Between the two wheels on each side of a tracked pool cleaner there is an open gap that shows the frame and catches fingers. This part closes it.

Datum: midway between the axles at axle height; x is measured from the machine's centre plane, in mm.

1. The wheels are 131 across, at 143 in front of and behind the datum, and turn. Their rims reach x 184.
2. The track's teeth run 62.5 above and below the datum; stay inside them. The frame's skids lie just inside the teeth and end at x 176.
3. The hubcaps reach x 193 and must meet a pool wall first.
4. The frame offers a 2.5 thick wall with its face at x 168 and 28 of free room behind it. It has four openings, 12.8 long and 3.0 high, at 50 in front and behind; each spans 26.9 to 29.9 above or below the datum.
5. It comes off without damage for cleaning, and the same part fits both sides.
6. Sun and chlorinated water; 80,000 a year.

One part has to serve both sides, so it is symmetrical front to back and top to bottom.

ASA stands the sun, and injection moulding gives shell and fastenings in one shot. The shell is 2.4 mm thick and bulges from x 184 to 191.5, which keeps it 1.5 mm inside the hubcaps. Its ends are hollowed round the wheels with 1 mm of clearance at the back edge, widening outward. It is 122 mm high, so it stays clear of the track's teeth.

Four legs snap into the frame. A shoulder on each leg lands on the frame's face and sets the depth. The barbs overlap by 0.7 mm; over a leg about 23 mm long and 3.1 mm thick at its root that makes a strain of 1.5 x 3.1 x 0.7 / 23² = 0.6%, which ASA takes repeatedly. The barbs slope at 45 degrees on the holding side too, so they release whole. The smooth shell gives no hold for a pull: take the track off, then twist a flat blade, 6 mm wide, in the 3 mm between the panel's top edge and the skid behind it. Slides free them in the mould.

The model, in CadQuery:

```python
"""Side panel, in its place on the left side: x outward from the machine's centre plane, z up, with the axles at z = 72."""

import math
import cadquery as cq

AXLE_Y, AXLE_Z = 143, 72
TRACK_X = 150
WHEEL_R = 65.5
GROOVE_END = 28.5
PANEL_HALF, PANEL_X, PANEL_WALL = 61, (184, 191.5), 2.4
PANEL_CLIPS, CLIP_X = [(y, AXLE_Z + z) for y in (-50, 50) for z in (-28, 28)], 168
CLIP_WIDE, CLIP_THICK, BARB = 12, 2.6, 0.7
RELEASE = 45
DRAFT = 0.6


def tan(angle):
    return math.tan(math.radians(angle))


def clip(seat, root, held, at, release=90):
    """A snap leg from root down through a wall whose face lies at seat: it looks to +x, its back at x = at. Its barb holds at the angle release."""
    face, tip, slope = at + CLIP_THICK, seat - held - 0.1 - 4, (BARB + 0.1) * tan(90 - release)
    barb = [(face, tip + 3.2 - 0.7 * slope), (face, tip + 4 - 0.9 * slope), (face - BARB - 0.1, tip + 4 + 0.1 * slope)]
    side = [(at, tip), (at + 1, tip), *barb, (face - BARB - 0.1, seat), (face, seat), (face + (root - seat) * tan(DRAFT), root), (at - (root - tip) * tan(DRAFT), root)]
    width = (
        cq.Workplane("XY", origin=(at + 2, 0, tip))
        .rect(14, CLIP_WIDE)
        .extrude(root - tip, taper=-DRAFT)
    )
    return cq.Workplane("XZ").polyline(side).close().extrude(CLIP_WIDE, both=True).intersect(width)


def panel_outline(grow):
    """The panel's rounded outline, moved outward by grow."""
    return (
        cq.Sketch()
        .rect(220 + 2 * grow, 2 * (PANEL_HALF - 0.1 + grow))
        .vertices()
        .fillet(max(2 + grow, 0.3))
    )


def panel_form(wall):
    back = TRACK_X + GROOVE_END + 0.5 - wall
    high = 195 - back
    low, top = AXLE_Z - PANEL_HALF, AXLE_Z + PANEL_HALF
    sides = (
        cq.Workplane("YZ", origin=(back, 0, AXLE_Z))
        .placeSketch(
            panel_outline(-wall * 0.9),
            panel_outline(-wall * 0.9 - high * tan(2)).moved(cq.Location(cq.Vector(0, 0, high))),
        )
        .loft(ruled=True)
    )
    form = (
        cq.Workplane("XZ")
        .moveTo(PANEL_X[0] - wall, low)
        .threePointArc((PANEL_X[1] - wall, AXLE_Z), (PANEL_X[0] - wall, top))
        .lineTo(170, top)
        .lineTo(170, low)
        .close()
        .extrude(130, both=True)
        .intersect(sides)
    )
    r = WHEEL_R + 1 + wall * 0.8
    for y in (-AXLE_Y, AXLE_Y):
        form = form.cut(cq.Workplane(obj=cq.Solid.makeCone(
            r, r + high * tan(16), high, cq.Vector(back, y, AXLE_Z), cq.Vector(1, 0, 0)
        )))
    return form


def panel_clip_place(y, z):
    return cq.Location(cq.Plane(origin=(0, y, z), xDir=(0, 0, math.copysign(1, z - AXLE_Z)), normal=(1, 0, 0)))


panel = panel_form(0).cut(panel_form(PANEL_WALL))
leg = clip(CLIP_X, 188.6, 2.5, 0, RELEASE).val()
for y, z in PANEL_CLIPS:
    panel = panel.union(cq.Workplane(obj=leg.moved(panel_clip_place(y, z))))

result = panel
```
